Under a packing table, two rail blocks 90 mm apart must act as one slide for a steel arm that carries a press plate. Each block is 27 mm wide and has four M3 threads, 3.5 mm deep, on a 20 mm square; the arm is 15 mm thick, lies flat against the slide's other face and is held by three M6 × 25 screws on the rail's centre line, 31.5 and 4.5 mm behind the slide's middle and 22.5 mm ahead of it. The arm brings in about 50 N m of yaw, 15 N m of roll and 176 N of side load, in dry air with paper dust, and the table's underside is 16.5 mm above the centre line. Output is 120 a year.

Two blocks share a moment only if something stiff joins them and keeps them in line. A sawn length of 6061-T6 flat bar does this, milled from two sides; it needs no coating indoors.

The bar is 120 mm long and 30 mm wide, which leaves 1.5 mm under the table. A groove 27.3 mm wide and 1 mm deep leaves a lip along each side, and these lips line up the 27 mm blocks.

Above the blocks the bar is 11 mm thick. The M6 screws reach 10 mm into it after the 15 mm arm, a good depth for threads in aluminium, and stop 1 mm short of the block.

Eight 3.4 mm holes have wells 4 mm deep, so the M3 heads lie under the surface and the arm sits flat. The 7 mm left under each head lets an M3 × 10 screw enter the block by 3 mm without reaching the bottom of its thread.

CAD program (build123d, mm):

```python
"""Guide carrier. Ties the two blocks together and takes the arm; z = 0 lies on the blocks, between two lips."""

from types import SimpleNamespace
from build123d import *

G14 = SimpleNamespace(name="G1/4", d=13.16, pitch=1.337, drill=11.8, length=8, depth=11)  # ISO 228 G1/4
PRESS = SimpleNamespace(
    name="Press", bore=40, stroke=50, out=50, speed=100, bar=4, barrel=45, ring=37.5, side=50, square=37, nose=32, boss=29,
    rod=16, tip=52, thread=12, thread_l=24, flats=14, stem=10, seat=12, cushion=20, cushion_l=23,
    port=G14, port_x=5, height=30, foot_w=53, foot_l=35, foot_hole=23.5, foot_pitch=36, foot_bore=10.5,
    elbow=SimpleNamespace(body=17, high=18, hexagon=14, knob=9.5, slot=0, top=37, socket_z=11, reach=24))
PLATE_T = 3
LIP_W = 21
CLOSED_GAP = 60
NEAR = SimpleNamespace(name="near", hand=1, y=-175, cap_x=111, press_x=277, high=120, bridge=112, holes=[(-137, -339), (-11, -339)], valve_y=-390)
FAR = SimpleNamespace(name="far", hand=-1, y=250, cap_x=-120, press_x=-267, high=128, bridge=100, holes=[(130, 396), (1, 396)], valve_y=31)
BLOCK = SimpleNamespace(long=45.4, body=32.4, w=27, top=13, gap=3, square=20, tapped=3.5)  # MGN12H block
BLOCK_SPAN = 90
REGISTER_PLAY = 0.3
CARRIER_L = 120
CARRIER_W = 30
CARRIER_T = 11
CARRIER_LIP = 1
CARRIER_GRIP = 7
CARRIER_WELL = 6.5
M3_CLEAR = 3.4
ARM_THREAD = 6
ARM_EDGE = 10
GUIDE_Y = (NEAR.y - FAR.y) / 2
BLOCKS = (-BLOCK_SPAN / 2, BLOCK_SPAN / 2)
BLOCK_HOLES = [(x * BLOCK.square / 2, y * BLOCK.square / 2) for x in (-1, 1) for y in (-1, 1)]
CARRIER_HOLES = [(block + x, y) for block in BLOCKS for x, y in BLOCK_HOLES]
ARM_HEEL, ARM_TOE = LIP_W + PLATE_T, PRESS.stroke  # behind and ahead of the press plate's face
ARM_SCREWS = (ARM_EDGE - ARM_HEEL, (ARM_TOE - ARM_HEEL) / 2, ARM_TOE - ARM_EDGE)
CARRIER_AHEAD = GUIDE_Y + PRESS.stroke / 2 - NEAR.y + CLOSED_GAP / 2
HANGING = (Align.CENTER, Align.CENTER, Align.MAX)

with BuildPart() as carrier:
    with Locations((0, 0, CARRIER_T)):
        Box(CARRIER_L, CARRIER_W, CARRIER_T + CARRIER_LIP, align=HANGING)
    Box(CARRIER_L, BLOCK.w + REGISTER_PLAY, CARRIER_LIP, align=HANGING, mode=Mode.SUBTRACT)
    with Locations(*[(x, y, CARRIER_T) for x, y in CARRIER_HOLES]):
        CounterBoreHole(M3_CLEAR / 2, CARRIER_WELL / 2, CARRIER_T - CARRIER_GRIP)
    with Locations(*[(x - CARRIER_AHEAD, 0) for x in ARM_SCREWS]):
        Hole(ARM_THREAD / 2)

result = carrier.part
```
